A cabinet that is built by its buyer needs a back that keeps it square and closes it off, slid down from above before the top goes on. It sits in 3.3 mm wide grooves on four sides, whose floors are 576 mm apart across and 712 mm apart in height, each groove being 6 mm deep. Under the cabinet top, 200 mm to each side of the middle, a 25 mm wide wall bracket has to pass through to the rear, and its wall screw, 18 mm below the top's underside, is driven from inside the cabinet; the inside is on view and white, the room is dry, and 300 are made a year.

To hold the box square, the panel must be square itself and fit its grooves closely, yet still slide. I cut it from 3 mm white-faced MDF, 711.5 x 575.5 mm. That leaves 0.5 mm of play in each direction and 0.3 mm across the groove.

Two notches in the upper edge let the wall brackets through. Each is 30 mm wide, giving the 25 mm bracket 2.5 mm on either side. They are 36 mm deep. About 6 mm of that is hidden in the top's groove, so the opening reaches some 30 mm below the top, 12 mm past the centre of the wall screw, which gives a screwdriver room.

The notches' inner corners have an 8 mm radius, which a router cutter can follow. The panel needs no edge band, since the grooves cover its four edges, apart from the notches.

The part in CadQuery (millimetres):

```python
"""Back panel, lying flat on its front face.

Its height runs along x, with the upper edge at +x and x = 0 at mid-height.
Its width runs along y from a side edge at y = 0; the rear face is on z = 0.
"""

import cadquery as cq

WIDTH = 600
HEIGHT = 740
BOARD, TOP_T = 18, 22
SIDE_H = HEIGHT - BOARD - TOP_T
INNER_X = WIDTH / 2 - BOARD
BACK_T = 3
BACK_PLAY = 0.5
GROOVE_DEPTH = 6
BACK_W = 2 * (INNER_X + GROOVE_DEPTH) - BACK_PLAY
BACK_H = SIDE_H + 2 * GROOVE_DEPTH - BACK_PLAY
BRACKET_X = 200
NOTCH_W, NOTCH_DEPTH, NOTCH_R = 30, 36, 8
BOTH = (-1, 1)
NOTCH_YS = [BACK_W / 2 + s * BRACKET_X for s in BOTH]

notches = (
    cq.Workplane("XY")
    .pushPoints([(BACK_H / 2, y) for y in NOTCH_YS])
    .rect(2 * NOTCH_DEPTH, NOTCH_W)
    .extrude(-BACK_T)
    .edges("|Z")
    .fillet(NOTCH_R)
)

back = (
    cq.Workplane("XY", origin=(0, 0, -BACK_T))
    .box(BACK_H, BACK_W, BACK_T, centered=(True, False, False))
    .cut(notches)
)

result = back
```
